An air cylinder that opens and shuts a gripper's jaw needs a fixed point for its rear eye. The eye is 21 mm wide, turns on a 16 mm shoulder screw with an 18 mm long M12 thread, and its centre is 70.7 mm above a 12 mm frame plate. The post's face must stand 14 mm beside the cylinder's centre line. The cylinder's body is 65 mm square, starts 17 mm ahead of the eye's centre and tips by up to 2° as the jaw moves; the post must clear it. The frame has two 11 mm holes in a line parallel to the cylinder, 26.5 mm beside that centre line, one 3 mm ahead of the eye and one 31 mm behind it. The cylinder pushes with 1,178 N and pulls with less, many times an hour. Make 400 a year.

The load is small: 1,178 N at 70.7 mm is 83 N m at the foot. A plain block of 6061-T6 can take it, so I saw it from 25 × 55 mm flat bar and only tap it. A welded or bent bracket would take more work for the same job.

The 55 mm side lies along the cylinder, where the moment acts. It ends 13.5 mm ahead of the eye's centre, 3.5 mm short of the cylinder's body, and still over 2 mm short when that tips. Less the two screw holes, bending at the foot is 83,000 / 10,900 = 7.6 MPa. Two M10 screws come up through the frame into threads 24 mm deep. When the cylinder pushes, the post tips about its rear edge and the front screw, 44.5 mm away, holds about 1.9 kN. The push also passes 26.5 mm beside the screws and twists the post with 31 N m, so the foot must hold 1.1 kN against sliding at each screw. With the screws tightened to 20 kN, friction of 0.15 holds over 2.5 kN at each.

The 25 mm thickness puts the face where the eye needs it when the screws run down its middle, and gives the M12 thread its full 18 mm. The post ends 16 mm above the eye's centre, leaving 10 mm of metal over the thread.

CAD program (OpenSCAD, mm):

```openscad
// Ram post. The origin lies on the frame plate, midway between the two screws; the cylinder stands on the +x side and pushes its rod toward +y.

$fn = 96;
eps = 0.5;

SPOOL_H = 134;
FRAME_T = 12;
BLOCK_H = 42.9;
JAW_Z = -SPOOL_H - FRAME_T - BLOCK_H;
LEVER_L = 130;
LEVER_LEAN = 15;

RAM_NOSE_Z = JAW_Z + LEVER_L * cos(LEVER_LEAN);
POST_H = round((RAM_NOSE_Z + SPOOL_H) * 100) / 100;
POST_T = 25;
POST_W = 55;
POST_BACK = 14;
POST_SCREWS = [[0, -17], [0, 17]];

module ram_post() {
    difference() {
        translate([-POST_T / 2, -POST_W / 2, 0])
            cube([POST_T, POST_W, POST_H + 16]);

        translate([0, POST_BACK, POST_H])
            rotate([0, 90, 0])
                cylinder(d = 12, h = POST_T + 2 * eps, center = true);

        for (p = POST_SCREWS)
            translate([p[0], p[1], -eps])
                cylinder(d = 10, h = 24 + eps);
    }
}

ram_post();
```
